- Cools eight TO-247 power devices in a mains power supply and stands on its circuit board. Air at about 4 m/s flows along the row of devices.
- Datum: middle of the sink's place on the board; y along the air.
- Four devices on each side, at y = ±8.5 and ±25.5. Bodies are 16 mm wide, up to 25 mm above the board, with clamp holes 19 mm up. One side gives 36 W, the other 16 W.
- The two rows of leads are 14 mm apart; each device's back lies 2.5 mm inside its leads. A 0.5 mm insulating pad goes behind each row.
- The board has 3.2 mm holes at y = ±17 for M3 screws from its other side.
- Neighbours: a choke 19 mm to one side, another 23 mm to the other, a transformer 36.5 mm behind. The case is 71 mm from the board.
- 30,000 a year.

Devices face each other across the sink, so it is a wall with fins above them. Extruded 6063 aluminium gives that in one section, sawn to length and drilled in a jig.

- **Spine:** the leads and pads leave 14 - 5 - 1 = 8 mm. That is also enough solid metal for two M3 threads in its foot. Clamp holes go right through, so one screw holds a pair of devices.
- **Length:** 69 mm covers the outer bodies, which end at ±33.5 mm, and stays 2 mm off the transformer.
- **Fins:** seven, 1.5 mm thick and 32 mm across, start 1.5 mm above the devices and run with the air. Gaps of 4.5 mm, 12 mm deep, are shallow enough for a simple extrusion die.
- **Height:** 64 mm, 7 mm short of the case.

The fins' faces add up to 7 x 4 x 12 x 69 = 23,000 mm². With 52 W and 45 W/m²K the sink runs about 50 K above the air, which is still to be tested.

The model, in FreeCAD:

```python
"""Heat sink."""

import FreeCAD as App
import Part
from FreeCAD import Vector

M3_CLEAR = 3.4
SINK_LENGTH = 69
SINK_HEIGHT = 64
SPINE = 8
FOOT = 6
FIN = 1.5
FIN_PITCH = 6
FINS = 7
FIN_SPAN = 32
DEVICE_ROW = (-25.5, -8.5, 8.5, 25.5)
DEVICE_HOLE_Z = 19
SINK_SCREWS = (-17, 17)

fins = [
    Part.makeBox(
        FIN_SPAN,
        SINK_LENGTH,
        FIN,
        Vector(-FIN_SPAN / 2, -SINK_LENGTH / 2, SINK_HEIGHT - FIN - k * FIN_PITCH),
    )
    for k in range(FINS)
]

chamfer = (SPINE - FOOT) / 2
profile = [
    (-FOOT / 2, 0),
    (FOOT / 2, 0),
    (SPINE / 2, chamfer),
    (SPINE / 2, SINK_HEIGHT),
    (-SPINE / 2, SINK_HEIGHT),
    (-SPINE / 2, chamfer),
    (-FOOT / 2, 0),
]
spine = Part.Face(
    Part.makePolygon([Vector(x, -SINK_LENGTH / 2, z) for x, z in profile])
).extrude(Vector(0, SINK_LENGTH, 0))

sink = spine.multiFuse(fins).removeSplitter()
long_edges = [e for e in sink.Edges if abs(e.tangentAt(e.FirstParameter).y) > 0.999]
sink = sink.makeFillet(0.6, long_edges)

device_holes = [
    Part.makeCylinder(
        M3_CLEAR / 2, SPINE, Vector(-SPINE / 2, v, DEVICE_HOLE_Z), Vector(1, 0, 0)
    )
    for v in DEVICE_ROW
]
screws = []
for v in SINK_SCREWS:
    screws.append(Part.makeCylinder(3 / 2, 8, Vector(0, v, 0)))
    screws.append(Part.makeCylinder(2.5 / 2, 10, Vector(0, v, 0)))

result = sink.cut(device_holes + screws)
Part.show(result)
```
